A solid state relay inside a steel base gives off 9 W while its furnace heats, and this part carries that heat to the room air, at up to 30 °C. It sits outside the vertical rear wall, 1 mm thick, directly opposite the relay's 58 × 45 mm base. Two M4 screws, 47.6 mm apart on a level line, come through relay and wall and enter it by 8 mm. From the midpoint between them, air slots begin 27.5 mm above, the wall ends 28 mm below, and an earth stud lies 41 mm to one side. Output is 2,000 furnaces a year, each with one relay.

Fins of one section suit an aluminium extrusion, sawn to length and drilled. It is 70 mm wide, wider than the relay, and 50 mm long, so it ends below the air slots and above the wall's edge. Mounted with the fins upright, it lets warm air rise between them.

The base is 4 mm thick, too little for 8 mm of screw. Two 8 mm ribs behind the screws let the M4 threads run through the full 16 mm depth. Between and beside them stand seven fins of 2 mm.

The finned side has about 286 × 50 mm = 143 cm² of surface. At 8 W/m²K it alone would need some 80 K to shed 9 W. The steel wall round it spreads part of the heat, so the rise should be lower. It has to be measured on the relay. Even half of it would bring the bare fins to 70 °C in a 30 °C room, enough to burn at a touch. They are within reach and nothing guards them, so the housing's designer is asked for a hot-surface warning mark on the wall beside them: a yellow triangle of 20 mm side, on a label good for 120 °C, since the full 80 K would bring the fins to 110 °C. It goes level with the screws, on the side away from the earth stud, where the 70 mm width leaves 25 mm of clear wall. The flat back goes on bare steel with thermal paste.

The part in CadQuery (millimetres):

```python
"""Heat sink. Extruded along y; the fins end at z = 0, and the flat lies on the rear wall opposite the relay, with paste on bare steel."""

import cadquery as cq

SINK_W = 70
SINK_H = 16
SINK_L = 50
SINK_BASE = 4
FIN, FIN_PITCH, RIB, RELAY_PITCH = 2, 7, 8, 47.6
RELAY_SCREWS = (-RELAY_PITCH / 2, RELAY_PITCH / 2)
SINK_FINS = sorted([(k * FIN_PITCH, FIN) for k in range(-2, 3)] + [(x, RIB) for x in RELAY_SCREWS] + [(s * (SINK_W - FIN) / 2, FIN) for s in (-1, 1)])

sink = (
    cq.Workplane("XZ")
    .center(0, SINK_H - SINK_BASE / 2)
    .rect(SINK_W, SINK_BASE)
    .extrude(SINK_L / 2, both=True)
)
for x, width in SINK_FINS:
    fin = cq.Workplane("XZ").center(x, SINK_H / 2).rect(width, SINK_H).extrude(SINK_L / 2, both=True)
    sink = sink.union(fin)

sink = (
    sink.copyWorkplane(cq.Workplane("XY", origin=(0, 0, SINK_H)))
    .pushPoints([(x, 0) for x in RELAY_SCREWS])
    .hole(4)  # tapped M4
)

result = sink
```
